A folding stay props the lid of a parts washer. Its lower end turns on a pin near the top of the tank's rear wall, and this bracket holds that pin.

- Datum: the pin's axis, which is horizontal and parallel to the wall, 18 mm from the wall's inner face.
- Wall: 0.91 mm steel, easily dented. The tank's rim is 24 mm above the datum.
- Pin: 5 mm clevis pin, with 22.6 mm between its head and its clip.
- Stay: its lower link is 16.6 mm wide. It swings about 112°, and its corner sweeps a radius of 14.2 mm around the pin.
- Load: 140 N for as long as the lid is open, 315 N with a 15 N push on its front edge. It pushes down and into the wall, at 35° to the wall's face.
- Degreaser splashes.
- Made 8,000 times a year.

The thin wall decides this bracket's shape. The push starts 18 mm out and runs at 35° to the wall, so it meets the wall about 26 mm below the pin. A short base centred on the pin would be levered, with its upper edge pulling at the wall. I let the base run from 12 mm above the pin to 58 mm below it. Its middle is then 23 mm below, nearly on the line of the push, so the base is pressed flat and the welds work in shear.

The bracket is a U of 1.52 mm DC01 from a progressive die, spot-welded to the wall and painted. Its sides run the full 70 mm and keep the base stiff. They stand 17.4 mm apart, which gives the link 0.4 mm on each side. Behind the pin, 16.5 mm is free to the base, so the link's 14.2 mm corner passes.

The pin holes are 5.3 mm. At 315 N the pin bears on them with 315 / (2 x 1.52 x 5), about 21 MPa. The outside width of 20.4 mm fits between the pin's head and clip.

The model, in build123d:

```python
"""Wall bracket, laid on its back: the wall's face is z = 0, +x is up the wall, and the pin's axis is at x = 0, z = 18."""

from build123d import *

THICK = 1.52
PIN_HOLE = 5.3
PLAY = 0.4
LINK_W = 16.6
CLEVIS_R = 10
WALL_CLEVIS_ENDS = -58, 12  # its base is centred on the line of the stay's thrust
WALL_CLEVIS_GAP = LINK_W + 2 * PLAY
WALL_CLEVIS_H = 18


def trough(width, height, t):
    return [(-width / 2, height), (-width / 2, 0), (width / 2, 0), (width / 2, height)], t, (t, t)


def clevis_section(gap, height):
    return trough(gap + 2 * THICK, height + CLEVIS_R, THICK)


def faces_of(points, t, radii):
    """Both faces of a sheet section, as corners (u, v, radius)."""
    ways = [(Vector(b) - Vector(a)).normalized() for a, b in zip(points, points[1:])]
    near, far = [], []
    for p, a, b, r in zip(points, ways[:1] + ways, ways + ways[-1:], (0, *radii, 0)):
        across = Vector(0, 0, 1).cross(a + b) * t / (1 + a.dot(b))
        turn = a.cross(b).Z
        near.append((*p, r + t * (turn > 0)))
        far.append((p[0] + across.X, p[1] + across.Y, r + t * (turn < 0)))
    return near, far


def outline(corners):
    with BuildSketch() as sketch:
        with BuildLine():
            FilletPolyline([c[:2] for c in corners], radius=[c[2] for c in corners], close=True)
        make_face()
    return sketch.sketch


def profile(section):
    near, far = faces_of(*section)
    return outline(near + far[::-1])


def strip(section, length):
    """A bent section along x, its u on y and its v on z."""
    with BuildPart() as part:
        with BuildSketch(Plane.YZ):
            add(profile(section))
        extrude(amount=length / 2, both=True)
    return part.part


def clevis(gap, height, start, end):
    """A U bracket on z = 0, with its pin along y."""
    with BuildPart() as bracket:
        with Locations(((start + end) / 2, 0, 0)):
            add(strip(clevis_section(gap, height), end - start))
        fillet(bracket.edges().filter_by(Axis.Y).group_by(Axis.Z)[-1], CLEVIS_R)
        with Locations(Plane.XZ), Locations((0, height)):
            Cylinder(PIN_HOLE / 2, 2 * gap, mode=Mode.SUBTRACT)
    return bracket.part


result = clevis(WALL_CLEVIS_GAP, WALL_CLEVIS_H, *WALL_CLEVIS_ENDS)
```
